A loaded slide on a car body line runs on two parallel bars, which both guide and drive it. Design one bar. Heights are from the top face of the steel plate under it.
- The plate is 25 mm thick and 1,370 mm long, has a groove 23.05 mm wide and 1 mm deep, and can be drilled from below.
- The pinion has module 1, 20 teeth and 20° pressure angle; its axis is 37 mm up.
- Bought rollers run on four 45° faces: from 23 mm width at 7 mm height in to 15 mm at 11 mm, and from 15 mm at 16 mm out to 23 mm at 20 mm.
- The slide, 292 mm long over its wipers and bellows frames, runs 605 mm. A folded bellows and its fixed frame need 224 mm beyond each end.
- A cover plate, 4 mm thick, is screwed to each end face, 15 mm up.
- Loads: 874 N along the teeth, about 2 kN up or down at each guide.
- Weld spatter; 300 a year.

Slide, travel and bellows add up to 292 + 605 + 448 = 1,345 mm. I take 432 teeth, which give 1,357 mm and leave room on the plate for both covers.

Teeth and raceways are in one bar of C45, milled, induction-hardened and ground, so mesh depth depends on one piece. The pitch line lies at 37 − 10 = 27 mm and the tips at 28 mm. At 23 mm width, 874 N is 38 N per mm of tooth.

The foot goes 1 mm down into the groove, which keeps the bar straight sideways. Twelve M6 threads, 109.96 mm apart, are tapped from below, so no screw head breaks the teeth or raceways. Their drillings stop 15 mm up, over 10 mm under the tooth roots.

Each end face has an M6 thread for the cover. The bar ends in half teeth, so that two can be butted for a longer axis.

The model, in FreeCAD:

```python
"""X rack rail."""

import math

import FreeCAD as App
import Part
from FreeCAD import Vector

UP = (0, 0, 1)
BOTH = (-1, 1)
PITCH = {6: 1}  # ISO 261 coarse
PRESSURE_ANGLE = 20

axis = 37  # pinion axis, where the housing splits
module = 1
pinion_teeth = 20
shift = 0
backlash = 0.06
rail_w = 23
waist_w = 15
waist = (11, 16)  # lower and upper edge of the rail's waist
rail_screw = 6
rail_thread = 13

pitch = math.pi * module
radius = module * pinion_teeth / 2
pitch_line = axis - radius - shift * module
rail_top = pitch_line + module
flank = (rail_w - waist_w) / 2  # depth and height of a 45 degree raceway

RAIL_SUNK = 1
RAIL_HOLE_PITCH = 35 * math.pi
END_SCREW_Z = 15
X_TEETH = 432
X_RAIL_HOLES = 12


def drill(at, into, d, depth):
    """Cutters for like tapped holes: their mouths, the way they go in, and the thread's size and depth."""
    core = round(d - PITCH[d] + 0.01, 1)  # the drill that goes first
    core_depth = depth + 3 * PITCH[d]
    cutters = []
    for p in at:
        cutters.append(Part.makeCylinder(d / 2, depth, Vector(*p), Vector(*into)))
        cutters.append(Part.makeCylinder(core / 2, core_depth, Vector(*p), Vector(*into)))
    return cutters


def row(count, pitch, centre=0):
    return [centre + (k - (count - 1) / 2) * pitch for k in range(count)]


def prism(points, direction):
    """Extrudes a closed outline."""
    return Part.Face(Part.makePolygon([*points, points[0]])).extrude(direction)


slope = math.tan(math.radians(PRESSURE_ANGLE))
gap = pitch / 4 + backlash / 4
root = pitch_line - 1.25 * module
flanks = [(x + dx, z) for x in row(X_TEETH, pitch)
          for dx, z in ((-gap - module * slope, rail_top), (-gap + 1.25 * module * slope, root),
                        (gap - 1.25 * module * slope, root), (gap + module * slope, rail_top))]
end = X_TEETH * pitch / 2

# Toothed bar
side = [(-end, -RAIL_SUNK), (-end, rail_top), *flanks, (end, rail_top), (end, -RAIL_SUNK)]
rail = prism([Vector(x, -rail_w / 2, z) for x, z in side], Vector(0, rail_w, 0))

# Raceways along both sides
w, n, (low, high) = rail_w / 2, waist_w / 2, waist
groove = [(w + 1, low - flank), (w, low - flank), (n, low), (n, high), (w, high + flank), (w + 1, high + flank)]
for i in BOTH:
    rail = rail.cut(prism([Vector(-end - 1, i * y, z) for y, z in groove], Vector(2 * end + 2, 0, 0)))

# Screw holes in the foot and in the ends
holes = drill([(x, 0, -RAIL_SUNK) for x in row(X_RAIL_HOLES, RAIL_HOLE_PITCH)], UP, rail_screw, rail_thread)
for i in BOTH:
    holes += drill([(i * end, 0, END_SCREW_Z)], (-i, 0, 0), 6, 15)
rail = rail.cut(holes)

result = rail
Part.show(result)
```
